The right front corner of a robot's skirt holds two headlamps and lets range sensors look out. Places are (outward from the middle, ahead of the axle), in mm, with heights from the floor.

- It meets its neighbours 55 mm from the middle and at the axle line, with 0.5 mm gaps. The shared face turns from 18 to 90 degrees off straight ahead.
- The body shell ends above it, with a gap of 0.5 mm or more, and is pulled off forward. In front, the shell's lower edge rises from 170 mm high at 54 mm outward to 179 mm at 76, and falls to 168 mm at 172. From 134 mm ahead of the axle back to the axle line it lies at about 148 mm.
- M4 nuts sit in a plate 130 mm high, at (162, 68) and (105, 153).
- Sensor views at 108 mm height: (87, 204), (159, 152) and (193, 35), facing 26, 46 and 85.5 degrees outward. The middle one is an option.
- Oval reflectors with a 41 x 29 mm rim are glued in at (92, 168) and (132, 152), 153 mm high, facing 22 degrees outward.
- A clear lens closes the lamps' recess above a sill at 136 mm. Its moulding gate leaves a stub under its lower edge.
- Rails behind the wall take knocks.
- Yearly need: 500.

The face turns through 72 degrees, so the pull of the mould is the main choice. Opened straight ahead, the side window would need a slide. Opened at 48 degrees outward, no part of the face turns more than 42 degrees from the pull, and all three windows and both lamp holes come out along it. One simple two-part mould for ABS is enough.

The wall is 3 mm. Each sensor window lies in a bevelled recess, and the optional one is open too. The lamp recess has a flat back wall with oval holes of 37 x 24 mm, so each reflector's rim has about 1 mm or more to be glued on. A pocket in the sill, 7 mm wide and about 0.65 mm deep, takes the stub of the lens's gate, so the lens sits down fully.

Two lugs with 6 mm holes, drilled after moulding for steel sleeves, meet the plate, braced by gussets that are under 2 mm thick at the face, so that it sinks little over them. The lugs themselves meet the face about 3.4 mm thick, more than its own 3 mm, and as drawn would leave sink marks on it. Before the mould is made, they must be thinned from below to 1.3 mm at the holes, which gives 1.9 mm at the face, with sleeves as short to match. Near the axle line the lower edge is raised to 39 mm.

The part in CadQuery (millimetres):

```python
"""Skirt front right. The robot faces -y and its own left is +x; the axle line is at y = 0 and the floor at z = 0.
The part is drawn on the robot's left, and mirrored to its right at the end."""

import math
import cadquery as cq

WALL = 3  # of the large mouldings
THIN_WALL = 2  # of the small ones
SEAM = 0.5
DRAFT = 1
CORNER_R = WALL / 2
THIN_CORNER_R = THIN_WALL / 2
FLANK = ((0, 70, 140), {130: (182.5, 178.5, 171), 280: (181.5, 177.5, 170), 430: (175.5, 171.5, 164)})
LAMP_BACK = ((71, -177, 136), (169, -137.5, 136), (71, -177, 170))
LAMP_END = ((58, -216, 136), (71, -177, 136), (58, -216, 170))
SHELL_FOOT = 147.5
SHELL_HEM = ((0, 182), (49, 182), (50, 170), (54, 170), (76, 179), (172, 168), (210, 168))  # x, z of the front lower edge of the body shell, which stands above this part
CORNER_Y, CORNER_X = 134, 168  # where that edge steps down to the shoulder of the skirt; the shell slides past outside CORNER_X
SKIRT_CORNER, SKIRT_SIDE = ((-24.5, 25), 256), ((-245.5, 0), 441)
SKIRT_FOOT, SKIRT_KNEE, SKIRT_SHOULDER = 35, 58, 135
SKIRT_TUCK, SKIRT_LEAN, SKIRT_SHELF = 16, 2, 11
SKIRT_SEAM_X = 55
SKIRT_PULL = 48  # degrees from straight ahead at which the corner moulds open
WINDOW_Z, WINDOW, WINDOW_BEVEL = 108, (31, 12), 3
WINDOWS = {"cheek": (SKIRT_CORNER, 26), "corner": (SKIRT_CORNER, 46), "side": (SKIRT_SIDE, 85.5)}  # arc, bearing
SKIRT_DENT = (SKIRT_SIDE, 76.5)
WHEEL_NOTCH = (66, 56, 39)
LAMP_SILL = 136
LAMP_Z = 153
LAMP_ALONG = (23, 66)
LAMP_RIM = (41, 29)
LENS_PULL = 46  # degrees from straight ahead at which the lens moulds open
GATE_POCKET = (7, 0.8)  # width, and depth below LAMP_SILL (the sloping sill is itself 0.15 lower here); for the vestige of the lens's gate
PLATE_Z = 130
LUG_W, LUG_DRAFT, LUG_TAIL, RIB = 16, 0.0095, 16, 1.3
GUSSET_ROOT_R = 0.5  # small, so that the skin sinks less over it
LUG_HOLE = 6
CORNER_LUGS = ((162, -68), (105, -153))
FAR = 300


def tan(degrees):
    return math.tan(math.radians(degrees))


def bearing_of(degrees):
    """The level direction so many degrees from straight ahead toward the robot's left."""
    return cq.Vector(math.sin(math.radians(degrees)), -math.cos(math.radians(degrees)), 0)


def block(xs, ys, zs):
    return cq.Workplane("XY", origin=(xs[0], ys[0], zs[0])).box(
        xs[1] - xs[0], ys[1] - ys[0], zs[1] - zs[0], centered=False
    )


def mirrored(half):
    """A whole outline from its half at x >= 0."""
    return [*half, *((-x, y) for x, y in reversed(half) if x)]


def taper(plane, first, second):
    """The straight-sided solid between two sketches, which are placed relative to a plane."""
    return cq.Workplane(plane).placeSketch(first, second).loft(ruled=True)


def parabola(places, values, at):
    return sum(v * math.prod((at - q) / (p - q) for q in places if q != p) for p, v in zip(places, values))


def reach(face, u, z, wall=0):
    """How far a crowned face stands out at u and z, less a wall that is measured square to it."""
    places, rows = face

    def skin(u, z):
        return parabola(rows, [parabola(places, row, u) for row in rows.values()], z)

    return skin(u, z) - wall * math.hypot(1, skin(u + 0.5, z) - skin(u - 0.5, z), skin(u, z + 0.5) - skin(u, z - 0.5))


def flanks(wall, us=(-12, 240), zs=(125, 230)):
    """The solid between the crowned sides of the robot, lofted through three arcs."""
    sections = []
    for z in (zs[0], sum(zs) / 2, zs[1]):
        arc = [cq.Vector(reach(FLANK, u, z, wall), -u, z) for u in (us[0], sum(us) / 2, us[1])]
        other = [cq.Vector(-p.x, p.y, p.z) for p in arc]
        sections.append(
            cq.Wire.assembleEdges(
                [
                    cq.Edge.makeThreePointArc(*arc),
                    cq.Edge.makeLine(arc[2], other[2]),
                    cq.Edge.makeThreePointArc(*other[::-1]),
                    cq.Edge.makeLine(other[0], arc[0]),
                ]
            )
        )
    return cq.Solid.makeLoft(sections)


def facet(points, inside, wall=0):
    """The plane through three points, facing away from a point inside and moved in by a wall."""
    a, b, c, inside = (cq.Vector(*p) for p in (*points, inside))
    normal = (b - a).cross(c - a).normalized()
    normal = normal * math.copysign(1, normal.dot(a - inside))
    return cq.Plane(a - normal * wall, None, normal)


def trim(body, *planes):
    """Takes off what stands in front of the planes."""
    for plane in planes:
        body = body.cut(cq.Workplane(plane).rect(4 * FAR, 4 * FAR).extrude(2 * FAR))
    return body


def skirt_radius(arc, z):
    return arc[1] - SKIRT_LEAN * (z - SKIRT_KNEE) / (SKIRT_SHOULDER - SKIRT_KNEE)


def drum(arc, wall, shelf=False):
    """One arc of the skirt: tucked in below the knee, and at the sides drawn in above the shoulder too."""
    tuck, slope = SKIRT_TUCK / (SKIRT_KNEE - SKIRT_FOOT), SKIRT_SHELF / (SHELL_FOOT - SKIRT_SHOULDER)
    knee, shoulder = SKIRT_KNEE + 0.32 * wall, SKIRT_SHOULDER - 0.38 * wall
    rim = [(skirt_radius(arc, z) - wall, z) for z in (knee, shoulder if shelf else 230)]
    rim = [(rim[0][0] - tuck * (knee + 10), -10), *rim, *[(rim[1][0] - slope * (230 - shoulder), 230)] * shelf]
    return (
        cq.Workplane("XZ", origin=(*arc[0], 0))
        .polyline([(0, -10), *rim, (0, 230)])
        .close()
        .revolve(360, (0, 0, 0), (0, 1, 0))
    )


def window_plane(arc, degrees):
    """On the skirt at a sensor window, facing out, x level."""
    way = bearing_of(degrees)
    return cq.Plane(cq.Vector(*arc[0], WINDOW_Z) + way * skirt_radius(arc, WINDOW_Z), bearing_of(degrees + 90), way)


def window_recess(plane, wall):
    grow = 0.4 * wall
    sizes = ((-WINDOW_BEVEL - wall, grow), (2, grow + wall + WINDOW_BEVEL + 2))
    return taper(
        plane,
        *(cq.Sketch().rect(WINDOW[0] + 2 * g, WINDOW[1] + 2 * g).moved(cq.Location((0, 0, z))) for z, g in sizes),
    )


def window_opening(plane, pull):
    """Through the floor of the recess, the way the mould opens."""
    slant = pull.dot(plane.xDir) / pull.dot(plane.zDir)
    return taper(
        plane,
        *(
            cq.Sketch()
            .rect(*(size - 0.4 - 2 * less for size in WINDOW))
            .moved(cq.Location((slant * z, 0, z - WINDOW_BEVEL)))
            for z, less in ((0.5, 0), (-5, 0.4))
        ),
    )


def lugs(room, places, pull, plate_edge):
    """Lugs that are screwed up against the base plate, each with two gussets under it."""
    for place in places:
        plane = cq.Plane((*place, PLATE_Z - WALL), pull.cross(cq.Vector(0, 0, -1)), pull)
        ends = []
        for s, deep in ((-LUG_TAIL, 5), (50, 62)):
            outer, inner = LUG_W / 2 + s * LUG_DRAFT, LUG_W / 2 - RIB - s * LUG_DRAFT
            points = mirrored([(outer, WALL + (s - plate_edge) * LUG_DRAFT), (outer, -deep), (inner, -deep), (inner, (2 - s) * LUG_DRAFT)])
            end = (
                cq.Sketch()
                .polygon([*points, points[0]])
                .vertices(cq.selectors.BoxSelector((-LUG_W, -deep / 2, -1), (LUG_W, LUG_W, 1)))
                .fillet(THIN_CORNER_R)
            )
            ends.append(end.moved(cq.Location((0, 0, s))))

        def at_root(edge):
            """Where the lug and its gussets stand on the skin."""
            at = plane.toLocalCoords(edge.Center())
            return at.z > LUG_TAIL and abs(at.x) < LUG_W / 2 + 1 and -62 < at.y < WALL + 1

        room = room.cut(taper(plane, *ends)).edges().filter(at_root).fillet(GUSSET_ROOT_R)
    return room


def lamp_plane():
    """The back wall of a lamp recess, facing out, x level and toward the robot's side."""
    start, end = (cq.Vector(x, y, LAMP_Z) for x, y, _ in LAMP_BACK[:2])
    return cq.Plane(start, end - start, (end - start).cross(cq.Vector(0, 0, 1)))


def lamp_recess(wall):
    inside = (110, -190, 160)
    sill = cq.Plane((110, -191, LAMP_SILL - wall), None, bearing_of(SKIRT_PULL) * -tan(DRAFT) - cq.Vector(0, 0, 1))
    body = trim(
        block((40, 200), (-240, -110), (120, 240)),
        facet(LAMP_BACK, inside, -wall),
        facet(LAMP_END, inside, -wall),
        sill,
    )
    corner = cq.Vertex.makeVertex(*LAMP_BACK[0])
    return body.edges().filter(lambda edge: edge.distance(corner) < 3 * WALL).fillet(CORNER_R + wall)


def lens_gate():
    """Under the middle of the lens's wall, where it stands out farthest."""
    return cq.Vector(*SKIRT_CORNER[0], LAMP_SILL) + bearing_of(LENS_PULL) * (skirt_radius(SKIRT_CORNER, LAMP_SILL) - THIN_WALL / 2)


def corner_body(wall):
    front = drum(SKIRT_CORNER, wall).cut(lamp_recess(wall))
    body = drum(SKIRT_SIDE, wall, shelf=True)
    if wall:

        def at_sill(edge):
            """The outer edge of the lamp recess's sill."""
            at = edge.positionAt(0.5)
            (x, y), _ = SKIRT_CORNER
            on_skin = math.hypot(at.x - x, at.y - y) > skirt_radius(SKIRT_CORNER, at.z) - wall - 0.1
            return on_skin and SKIRT_KNEE + WALL < at.z < SKIRT_SHOULDER

        front = front.edges().filter(at_sill).fillet(CORNER_R)
        body = (
            body.edges("%CIRCLE")
            .filter(lambda edge: SKIRT_KNEE + WALL < edge.Center().z < SKIRT_SHOULDER)
            .fillet(CORNER_R)
        )
    body = body.union(flanks(wall)).intersect(front)
    for window in WINDOWS.values():
        body = body.cut(window_recess(window_plane(*window), wall * 2 / 3))
    return body


def under_shell():
    """Fills the space below the body shell's lower edge."""
    far, low = SHELL_HEM[-1]
    step = [(far, 0), (far, SHELL_FOOT - SEAM), (CORNER_X, SHELL_FOOT - SEAM), (CORNER_X, low - SEAM)]
    return (
        cq.Workplane("XZ", origin=(0, -CORNER_Y - SEAM, 0))
        .polyline([(0, 0), *step, *((x, z - SEAM) for x, z in SHELL_HEM[-3::-1])])
        .close()
        .extrude(100)
    )


def shoulder_plane():
    """The top of the skirt under the shell's side, drafted toward the core."""
    return cq.Plane(
        (CORNER_X, -CORNER_Y, SHELL_FOOT - SEAM - 0.1), None, cq.Vector(0, 0, 1) - bearing_of(SKIRT_PULL) * tan(0.6)
    )


def corner_outside():
    low, high, top = WHEEL_NOTCH
    notch = (
        cq.Workplane("YZ", origin=(150, 0, 0))
        .polyline([(0, 30), (-low - 10, 30), (-low, SKIRT_FOOT), (-high, top), (0, top)])
        .close()
        .extrude(60)
    )
    field = (
        trim(block((0, 210), (-CORNER_Y - SEAM, 0), (0, FAR)), shoulder_plane())
        .union(under_shell())
        .intersect(block((SKIRT_SEAM_X + SEAM / 2, FAR), (-FAR, -SEAM / 2), (SKIRT_FOOT, FAR)))
        .cut(notch)
    )
    dent = taper(
        window_plane(*SKIRT_DENT),
        *(
            cq.Sketch().rect(36 + 2 * z, 20 + 2 * z).moved(cq.Location((0, 0, z), (0, 1, 0), 1.5))
            for z in (-1, 2)
        ),
    )
    body = corner_body(0).intersect(field).cut(dent)

    pull = bearing_of(SKIRT_PULL)
    for window in WINDOWS.values():
        body = body.cut(window_opening(window_plane(*window), pull))

    holes = (
        cq.Workplane(lamp_plane())
        .workplane(offset=1)
        .pushPoints([(along + 1.5, 0) for along in LAMP_ALONG])
        .ellipse(LAMP_RIM[0] / 2 - 2, LAMP_RIM[1] / 2 - 2.5)
    )
    for hole in holes.vals():
        body = body.cut(cq.Workplane(obj=cq.Solid.extrudeLinear(hole, [], pull * -7)))

    wide, deep = GATE_POCKET
    gate = taper(
        cq.Plane(lens_gate(), bearing_of(SKIRT_PULL + 90), pull),
        *(
            cq.Sketch()
            .rect(wide + s / 10, 2 * deep + s / 10)
            .vertices()
            .fillet(GUSSET_ROOT_R)
            .moved(cq.Location((0, 0, s)))
            for s in (-THIN_WALL, THIN_WALL)
        ),
    )
    return body.cut(gate)


def corner_room():
    return lugs(corner_body(WALL), CORNER_LUGS, bearing_of(SKIRT_PULL), 12)


lug_holes = (
    cq.Workplane("XY", origin=(0, 0, PLATE_Z - WALL - 1))
    .pushPoints(CORNER_LUGS)
    .circle(LUG_HOLE / 2)
    .extrude(WALL + 2)
)

# A moulded piece is its outer body less the room that the core takes.
corner = corner_outside().cut(corner_room()).cut(lug_holes)

result = corner.mirror("YZ")
```
